Needed: the small pulley of a toothed-belt drive that turns a robot's head, 100 a year.

- Motor: 60 rpm, 0.9 N m, 1.5 N m at peak. The head must turn at 90°/s.
- Large pulley: 72 teeth, 89.5 mm away. Belt: HTD 5M, 9 mm wide, 425 mm long.
- Heights from the motor's face: belt from 8.5 to 17.5 mm; motor screw heads up to 3.7 mm; a fixed plate at 32 mm.
- Shaft: 6 mm, 28 mm long, with a flat on the last 12 mm.
- The belt must not run off either way. On the side away from the motor, a separate ring with an 18 mm bore will be pressed on.
- The pulley must come off the shaft for service.

60 rpm is 360°/s, so 90°/s asks for 4:1, and against 72 teeth that means 18. The peak of 1.5 N m pulls the belt with 1.5 / 0.0143 = 105 N.

The blank is turned from 6061 and the grooves are milled one by one, which suits 100 a year better than a special hob. The flange on the motor's side is part of the blank. The other end must stay open for the cutter, so the hub there is 18.04 mm, well below the grooves' 23.3 mm root. That diameter also gives the separate ring its press fit.

The toothed rim is 11 mm wide, 2 mm more than the belt. The hub runs 10 mm past it for an M4 set screw, 24 mm from the motor's face and so on the shaft's flat. It ends 3 mm short of the fixed plate.

CAD program (build123d, mm):

```python
"""Motor pulley. z = 0 is the flange's outer face, 6 mm from the motor's face; z runs away from the motor."""

import math
from build123d import *

BELT_PITCH = 5
BELT_CORD = 0.57
SPROCKET_TEETH = 18
GROOVE_R, GROOVE_DEPTH, PULLEY_RIM, PULLEY_W, PULLEY_SCREW_Z, SPROCKET_HUB = 1.7, 2.1, 2, 11, 18, 18
GEARMOTOR_SHAFT = 6
PRESS = 0.04
UP, DOWN, LEFT, RIGHT, FRONT, BACK = (Vector(v) for v in ((0, 0, 1), (0, 0, -1), (-1, 0, 0), (1, 0, 0), (0, -1, 0), (0, 1, 0)))
STANDING = (Align.CENTER, Align.CENTER, Align.MIN)


def facing(point, way):
    """A place at the point whose z runs that way."""
    return Plane(point, z_dir=way).location


def boss(points, way, d, height, mode=Mode.ADD):
    with Locations(*[facing(point, way) for point in points]):
        Cylinder(d / 2, height, align=STANDING, mode=mode)


def drill(points, way, d, depth, sink=0):
    """Holes in a face that looks that way, with a 90 degree countersink of diameter sink."""
    boss(points, -way, d, depth, Mode.SUBTRACT)
    if sink:
        with Locations(*[facing(Vector(point) + way * 0.5, -way) for point in points]):
            Cone(sink / 2 + 0.5, d / 2 - 0.2, (sink - d) / 2 + 0.7, align=STANDING, mode=Mode.SUBTRACT)


def lathe(*profile):
    """Revolves a profile of (radius, z) about z; a third number makes the way to that point an arc."""
    with BuildSketch(Plane.XZ) as section:
        with BuildLine():
            for a, b in zip(profile, profile[1:] + profile[:1]):
                RadiusArc(a[:2], b[:2], b[2]) if len(b) > 2 else Line(a[:2], b)
        make_face()
    revolve(section.sketch, Axis.Z)


def pulley_radius(count):
    return count * BELT_PITCH / 2 / math.pi - BELT_CORD


def pulley_blank(count, bore, hub, nose=0):
    """From below: the flange on the motor's side, the toothed rim and the hub. The nose, a collar that can stand out past the hub, is not used here."""
    rim, top = pulley_radius(count), PULLEY_SCREW_Z + 5
    with BuildPart() as blank:
        lathe((0, 0), (rim + 2.5, 0), (rim + 2.5, PULLEY_RIM), (rim, PULLEY_RIM), (rim, PULLEY_RIM + PULLEY_W), (hub / 2, PULLEY_RIM + PULLEY_W), (hub / 2, top), (0, top))
        if nose:
            boss([(0, 0, 0)], UP, bore + 6, nose)
        drill([(0, 0, max(top, nose))], UP, bore, max(top, nose), bore + 0.8)
    return blank.part


MOTOR_PULLEY = (SPROCKET_TEETH, GEARMOTOR_SHAFT, SPROCKET_HUB + PRESS)
sizes = MOTOR_PULLEY
screw = 4

count, _, hub = sizes[:3]
with BuildPart() as wheel:
    add(pulley_blank(*sizes))
    with BuildSketch(Plane.XY.offset(PULLEY_RIM)), PolarLocations(pulley_radius(count) - GROOVE_DEPTH + 4, count):
        SlotOverall(8, 2 * GROOVE_R)
    extrude(amount=PULLEY_W, mode=Mode.SUBTRACT)
    boss([(0, 0, PULLEY_SCREW_Z)], RIGHT, screw, hub, Mode.SUBTRACT)

result = wheel.part
```
